Each of the two tracks on a window cleaning robot needs a shaft that carries its belt pulley and takes torque from a gear at the end, so 100,000 shafts a year. Along the axis, from the pulley's mid-plane: the pulley's hub runs from -6 to +6 mm; a bronze bush of 4 mm bore lies from -6.2 to -10.2, in a pocket that ends at -11.7; one of 6 mm bore lies from +6.2 to +12.2; the gear sits from +14.1 to +21.1, and a fixed rib stands at +21.5. Pulley and gear both have 6.1 mm bores with a flat 2.05 mm from the centre, facing the same way. At its mouth toward the large bush, the gear's bore has a round chamfer, 0.4 mm deep and narrowing from 6.9 to 6.1 mm across, which cuts the flat away there. It turns at 42 rpm with 0.3 N m lasting and 0.7 N m at the limit, which puts up to 78 N on the gear's teeth. Damp air reaches it.

Damp air and bronze bushes call for a stainless shaft, and 303 machines cleanly. It is turned from bright bar, the flats are milled, and both journals are ground in line.

The shaft is 31.3 mm long. The main diameter is 5.96 mm and the end 3.96 mm, which leaves 0.04 mm in each bush. The step between them, at -6, faces the small bush with 0.2 mm of play; the other end stops 0.2 mm short of the rib. So the shaft stays in place without a clip.

Two flats, 2 mm from the axis and 12 and 7.2 mm long, drive the pulley and the gear. Between them the shaft stays round for the large bush, and the end of the second flat is a shoulder that stops the gear. The chamfer in the gear's mouth passes over the shoulder, so the gear can slide 0.4 mm along the shaft toward the bush before it stops. As drawn, then, the shoulder doesn't hold the gear at +14.1. The second flat must start at +14.5, where the flat in the gear's bore begins, and be 6.8 mm long.

The gear overhangs the large bush's middle by 8.4 mm: 78 N x 8.4 mm / 20.8 mm³ = 32 MPa, with 17 MPa of torsion on top, low for this steel. Chamfers of 0.4 mm lead the ends into bores and bushes.

CAD program (OpenSCAD, mm):

```openscad
// Drive shaft along z, with the gear's end up. The pulley's mid-plane lies at z = -13.5.

$fn = 96;

LEAD_IN = 0.4;
WELL_HALF = 11.5;
CARRIER_T = 2;
MIDDLE = -WELL_HALF - CARRIER_T;
HUB_HALF = 6;
SHAFT_D = 6;
SHAFT_END_D = 4;
SHAFT_FLAT = 2;
RUNNING = 0.04;
GUARD_BUSH = [4, 7, 4];
OUTPUT_Z = 0.6;
OUTPUT_W = 7;
eps = 0.01;

SHAFT_ENDS = [MIDDLE - HUB_HALF - GUARD_BUSH[2], OUTPUT_Z + OUTPUT_W + 0.2];
// Each flat runs out past the shoulder or the end that it opens into.
SHAFT_FLATS = [[MIDDLE - HUB_HALF - eps, MIDDLE + HUB_HALF], [OUTPUT_Z, SHAFT_ENDS[1] + eps]];

// (radius, z) from the small bush's end to the gear's.
function drive_shaft_profile() =
    let (
        low = SHAFT_ENDS[0],
        high = SHAFT_ENDS[1],
        step = MIDDLE - HUB_HALF,
        r = (SHAFT_D - RUNNING) / 2,
        end_r = (SHAFT_END_D - RUNNING) / 2
    )
    [
        [end_r - LEAD_IN, low],
        [end_r, low + LEAD_IN],
        [end_r, step],
        [r - LEAD_IN, step],
        [r, step + LEAD_IN],
        [r, high - LEAD_IN],
        [r - LEAD_IN, high]
    ];

module drive_shaft() {
    difference() {
        rotate_extrude()
            polygon(concat([[0, SHAFT_ENDS[0]]], drive_shaft_profile(), [[0, SHAFT_ENDS[1]]]));
        for (z = SHAFT_FLATS)
            translate([SHAFT_FLAT, -SHAFT_D, z[0]])
                cube([SHAFT_D - SHAFT_FLAT, 2 * SHAFT_D, z[1] - z[0]]);
    }
}

drive_shaft();
```
